Two of these prop up a leaning sheet stand from behind. The datum is the hinge axis, with the leg's length as "down" and the upright in front.

- Hinge: an M8 bolt in a 12 mm bush, between cheeks 31.4 mm apart.
- Foot: a 30 mm square bar, its axis 502.3 mm below the hinge, welded across the leg's lower end. A 6 mm hole through the bar under each leg drains it.
- Upright: its rear face is 22 mm in front of the hinge. The leg folds flat along it and opens 35 degrees.
- Stop: when open, a 6.5 mm rod welded to the leg's top butts on the upright, 24 mm above the hinge measured along the upright. It takes 2.7 kN.
- Lock: an 8 mm double snap button, sprung inside the left leg only, comes out at both sides, 6 mm in front of the hinge and 18 below.
- One pattern for left and right; 8,000 a year; outdoors.

The leg must be hollow for the button's spring, narrow enough for its cheeks, and stiff just above the hinge. Square mild steel tube of 30 x 30 x 1.5 suits all three. It is sawn to length, drilled, milled at the top, welded and powder coated.

The lower end is cut square, 15 mm short of the foot bar's axis, so that it sits on the bar's face.

The top is bevelled at 35 degrees, which makes it parallel to the upright when the leg is open. The bevel lies 15.5 mm from the hinge axis: 22 less the rod's 6.5. The tube runs on to 32 mm above the hinge to give the rod a seat.

The stop's moment is 2.7 kN x 24 mm = 65 N m. Where the bevel opens the front wall the stress is about 80 MPa.

Hole sizes are 12.3 mm for the bush and 8.3 for the buttons, with 8.7 mm of metal between them.

The model, in CadQuery:

```python
"""Leg."""

from math import cos, radians, sin
import cadquery as cq

LEAN = 20
TUBE, TUBE_WALL, TUBE_R = 30, 1.5, 3
BUSH_HOLE = 12.3
ROD_D = 6.5  # the stop rod
OPEN = 35
HINGE_V, HINGE_W = 37, 489
LEG_HEAD = 32
CAP_SKIN = 1.8
BUTTON_AT = (-6, -18)  # across and along the leg, from the hinge
BUTTON_D = 8
BUTTON_PLAY = 0.3
WHEEL_V = -37.5
TYRE_D, TYRE_W, TYRE_R = 148, 27, 12.5


def turned(point, angle, about=(0, 0)):
    """A (v, w) point, v rearward and w up, turned so that its top goes rearward."""
    v, w, a = point[0] - about[0], point[1] - about[1], radians(angle)
    return about[0] + v * cos(a) + w * sin(a), about[1] - v * sin(a) + w * cos(a)


RAKE = radians(OPEN - LEAN)
AXLE_Z = (TYRE_D / 2 - TYRE_R) * cos(radians(LEAN)) + TYRE_R + (WHEEL_V + TYRE_W / 2 - TYRE_R) * sin(radians(LEAN))
FOOT_Z = (TUBE / 2 - TUBE_R) * (cos(RAKE) + sin(RAKE)) + TUBE_R + CAP_SKIN
LEG_L = (AXLE_Z + turned((HINGE_V, HINGE_W), LEAN)[1] - FOOT_Z) / cos(RAKE)  # hinge to the foot bar's middle
BEVEL = HINGE_V - TUBE / 2 - ROD_D  # hinge to the bevel, which faces the upright when the leg is open


def square_tube(length, size=TUBE, wall=TUBE_WALL, radius=TUBE_R, start=0):
    plane = cq.Workplane("XY", origin=(0, 0, start))
    bore = size - 2 * wall
    outer = plane.rect(size, size).extrude(length).edges("|Z").fillet(radius)
    inner = plane.rect(bore, bore).extrude(length).edges("|Z").fillet(radius - wall)
    return outer.cut(inner)


bevel_normal = (0, -cos(radians(OPEN)), sin(radians(OPEN)))
bevel = (
    cq.Workplane(cq.Plane(origin=(0, 0, 0), xDir=(1, 0, 0), normal=bevel_normal))
    .workplane(offset=BEVEL)
    .rect(4 * TUBE, 4 * TUBE)
    .extrude(2 * TUBE)
)

holes = (
    cq.Workplane("YZ")
    .circle(BUSH_HOLE / 2)
    .moveTo(*BUTTON_AT)
    .circle((BUTTON_D + BUTTON_PLAY) / 2)
    .extrude(TUBE, both=True)
)

leg = square_tube(LEG_L - TUBE / 2 + LEG_HEAD, start=TUBE / 2 - LEG_L).cut(bevel).cut(holes)

result = leg
```
